The front bearing of a servo motor sits in an aluminium seat that loosens as it warms. This part must keep the outer ring from moving or turning.

Datum: the bearing's rear face and axis.
- Bearing 52 mm outside; its outer ring's face runs in to 45 mm, where the rubber seal begins. The ring stands 0.2 mm proud of the boss round it.
- A shaft collar 33 mm across turns inside.
- The boss has four M3 threads on a 62 mm circle, 90 degrees apart.
- Thrust on the bearing: 300 N toward this part.
- Room: 75 mm across and 3 mm deep, screw heads apart.
- Dry, inside the motor, up to about 100 °C.
- Yearly need: 20,000.

A flat ring does the job, stamped from 2 mm DC01 sheet and zinc plated. It needs no machining.

The bore is 45 mm, so the ring covers the whole face of the bearing's outer ring, stays off the rubber seal and clears the turning collar by 6 mm a side. The outside is 72 mm, which leaves 3.3 mm of metal beyond each 3.4 mm screw hole.

Because the bearing stands 0.2 mm proud, the screws pull the plate down past its edge and bend it slightly. It then works as a stiff spring and keeps pressing as aluminium and steel grow apart. I estimate 0.7 to 1.9 kN of clamping, hot or cold, to be tested; the lower figure is still over twice the 300 N thrust. Most of that spread comes from the bearing's width, which may be up to 0.12 mm under size and so leave the ring only 0.08 mm proud. Heat takes off just 0.01 mm or so.

The part in FreeCAD (millimetres):

```python
"""Bearing retainer."""

import math

import FreeCAD as App
import Part
from FreeCAD import Vector

SIDES = (0, 90, 180, 270)
CLEARANCE = {3: 3.4, 4: 4.5, 5: 5.5}
FLANGE_RIBS = 8
RETAINER_D = 72
RETAINER_BORE = 45
RETAINER_T = 2
RETAINER_PCD = 62
SEMS_M = 3


def turned(x, y, degrees):
    c, s = math.cos(math.radians(degrees)), math.sin(math.radians(degrees))
    return x * c - y * s, x * s + y * c


def retainer_screws():
    """Centres of the four holes, 90 degrees apart, the first at 22.5 degrees from X: the threads lie on every second of eight ribs that stand round the bearing's boss."""
    return [turned(RETAINER_PCD / 2, 0, a + 180 / FLANGE_RIBS) for a in SIDES]


retainer = Part.makeCylinder(RETAINER_D / 2, RETAINER_T)
retainer = retainer.cut(Part.makeCylinder(RETAINER_BORE / 2, RETAINER_T))
for x, y in retainer_screws():
    retainer = retainer.cut(Part.makeCylinder(CLEARANCE[SEMS_M] / 2, RETAINER_T, Vector(x, y, 0)))

result = retainer
Part.show(result)
```
